- Clamps the outer rings of two angular contact bearings in an aluminium block and takes the thrust of a lifting screw.
- Datum: the block's face, with six M4 threads on a 40 mm circle.
- The bearings' outer rings, 32 mm across, lie 2.0 mm below that face. The pair may be up to 0.24 mm under width.
- A lock nut 21 mm across turns in the middle.
- Room: a 50 mm bore, and 12 mm from the datum to a rotating coupling, screw heads included.
- Thrust: 4 kN at peak, pushing the bearings out of the block.
- Enclosed and dry. Yearly need: 1,200.

The part has to press on the rings, not on the block, whatever the bearings measure. Its nose is therefore 2.4 mm high over a 2.0 mm depth: the flange stands 0.4 mm clear, and still 0.16 mm clear with the narrowest pair.

The nose is 31.95 mm across, to enter the 32 mm seat, and the 26 mm hole clears the lock nut by 2.5 mm all round.

Since the flange spans from the nose to the screws unsupported, it is 6 mm of C45 steel. The six M4 screws at 1.5 N m clamp with about 11 kN in all, against the 4 kN peak. With 4 mm heads the stack is 10.4 mm high, inside the 12 mm.

The flange is 48 mm across. The nose's outside and its end face, which presses on the rings, are turned in one chucking so that they are square to each other; the part is then drilled and blackened.

CAD program (CadQuery, mm):

```python
"""Bearing retainer. z = 0 is the flange's underside, nominally 0.4 above the block's face; +z points out of the block, and the nose reaches down to -2.4."""

import cadquery as cq

FIT = 0.05  # play of pilots and running fits, off the shaft
EDGE = 0.5  # lead-in of seats and broken edges
CLEAR = {4: 4.5, 5: 5.5, 6: 6.6}  # ISO 273 clearance holes
BEARING = (12, 32, 10)  # 7201
SHOULDER_D = 26
RETAINER_D = 48
RETAINER_T = 6
RETAINER_PCD = 40
RETAINER_NOSE = 2.4  # the flange stands 0.4 clear, so the nose clamps the outer rings, which may be 0.24 under width together

retainer = (
    cq.Workplane("XY")
    .circle(RETAINER_D / 2)
    .extrude(RETAINER_T)
    .faces("<Z")
    .workplane()
    .circle((BEARING[1] - FIT) / 2)
    .extrude(RETAINER_NOSE)
    .faces("<Z or >Z")
    .edges()
    .chamfer(EDGE)
    .faces(">Z")
    .workplane()
    .hole(SHOULDER_D)
    .polarArray(RETAINER_PCD / 2, 0, 360, 6)
    .hole(CLEAR[4])
)

result = retainer
```
